Wanted: a pusher propeller for an electric survey aeroplane of up to 3 kg, 4,000 a year. It may be broken in a bad landing, so it should be cheap to replace.

- It cruises at 14 m/s and must still pull at 22 m/s. The motor turns it at about 10,500 rpm under full load, with 0.35 N m, and at most 12,900 rpm.
- The aeroplane's boom passes 139 mm from the shaft axis.
- It sits against a flat driver face, 17 mm across, on a 6 mm stud that stands out 19 mm. A 1.6 mm washer and at least 7 mm of a nut's thread must also fit on the stud.
- The nut is behind the propeller and has a right-hand thread. It must not work loose, even when the speed controller brakes the motor.
- It runs in air with dust and grass seed.

The boom sets the diameter: 254 mm, or 10 inches, leaves 12 mm at the blade tips. A pitch of 152 mm at 175 turns a second gives 26.6 m/s, which is above the 22 m/s that it must still pull at.

Two blades moulded in one piece with the hub are the cheapest thing to replace. I use nylon with 30% glass, for blades that hold their twist at a tip speed of 140 m/s under full load, and 172 m/s at 12,900 rpm. The parting follows the twisted blades. Inside a radius of about 33 mm the true pitch angle would be very steep, so I ease it there to let the blade run into a short hub.

The hub is 14.5 mm across and 9 mm long. With the washer, that leaves 8.4 mm of stud for the nut. Its bore is reamed to 6.1 mm after moulding, so the propeller runs centred.

Seen from behind it turns anticlockwise. Its drag then turns the nut clockwise, which tightens it. Under braking its inertia turns the nut the other way, so the nut must also be tightened to 2 N m. That clamps the hub with 2 / (0.2 x 0.006) = 1,670 N. With a friction of 0.2 at a mean radius of 5.6 mm, the driver face then holds 1.9 N m, five times the motor's 0.35 N m. Nylon creeps under the washer, so the nut is checked before each day's flying.

CAD program (FreeCAD, mm):

```python
"""Propeller. A pusher that turns anticlockwise seen from behind, so that its drag tightens the nut. The origin is in the middle of the hub and Z points aft; the driver face is at Z = -4.5"""

import math
import FreeCAD as App
import Part
from FreeCAD import Vector

HUB_D = 14.5
HUB_BORE = 6.1
HUB_LENGTH = 9
PROP_PITCH = 152  # 10 x 6 inch
BLADE = ((5, 10, 4.4), (16, 13, 4), (32, 20, 3.2), (58, 26, 2.6), (88, 22, 2), (114, 14, 1.4), (127, 6, 1))  # radius, width, thickness


def fair(rows, steps=3):
    """Stations on the cubic spline that a table of lines steers, from its first row to its last."""
    past = lambda a, b: [2 * u - v for u, v in zip(a, b)]
    rows = [past(rows[0], rows[1]), *rows, past(rows[-1], rows[-2])]
    spots = [(k, i / steps) for k in range(len(rows) - 3) for i in range(steps)] + [(len(rows) - 4, 1)]
    blend = lambda t, a, b, c, d: (a * (1 - t) ** 3 + b * (3 * t**3 - 6 * t * t + 4) + c * (-3 * t**3 + 3 * t * t + 3 * t + 1) + d * t**3) / 6
    return [[blend(t, *column) for column in zip(*rows[k : k + 4])] for k, t in spots]


def batten(points):
    """The cubic spline that a row of points steers."""
    spans = len(points) - 3
    curve = Part.BSplineCurve()
    curve.buildFromPolesMultsKnots(points, [4] + [1] * (spans - 1) + [4], [float(k) for k in range(spans + 1)], False, 3)
    return curve.toShape()


def lines(*points):
    return [Part.makeLine(a, b) for a, b in zip(points, points[1:])]


def blade_slope(radius):
    """Rise of the chord across the blade: true pitch outboard, eased into the hub."""
    return min(PROP_PITCH / (2 * math.pi * radius), 0.2 + radius / 60)


def blade_stations():
    return fair([(*station, blade_slope(station[0])) for station in BLADE])


sections = []
for r, width, thick, slope in blade_stations():
    at = lambda u, lift: Vector(r, -u * width, u * width * slope + lift)
    front = [at(-0.5, 0), at(-0.5, -0.45 * thick), at(-0.15, -1.05 * thick), at(0.2, -0.6 * thick), at(0.5, -0.4)]
    back = [at(0.5, 0.4), at(0.1, 0.3 * thick), at(-0.5, 0.45 * thick), at(-0.5, 0)]
    sections.append(Part.Wire([batten(front), *lines(front[-1], back[0]), batten(back)]))
blade = Part.makeLoft(sections, True, False, False, 8)

half = HUB_LENGTH / 2
end_radius = HUB_D / 2 - half * math.tan(math.radians(1))
propeller = Part.makeCone(HUB_D / 2, end_radius, half)
propeller = propeller.fuse(Part.makeCone(end_radius, HUB_D / 2, half, Vector(0, 0, -half)))
propeller = propeller.multiFuse([blade, blade.rotated(Vector(0, 0, 0), Vector(0, 0, 1), 180)])
propeller = propeller.cut(Part.makeCylinder(HUB_BORE / 2, HUB_LENGTH, Vector(0, 0, -half)))

result = propeller.removeSplitter()
Part.show(result)
```
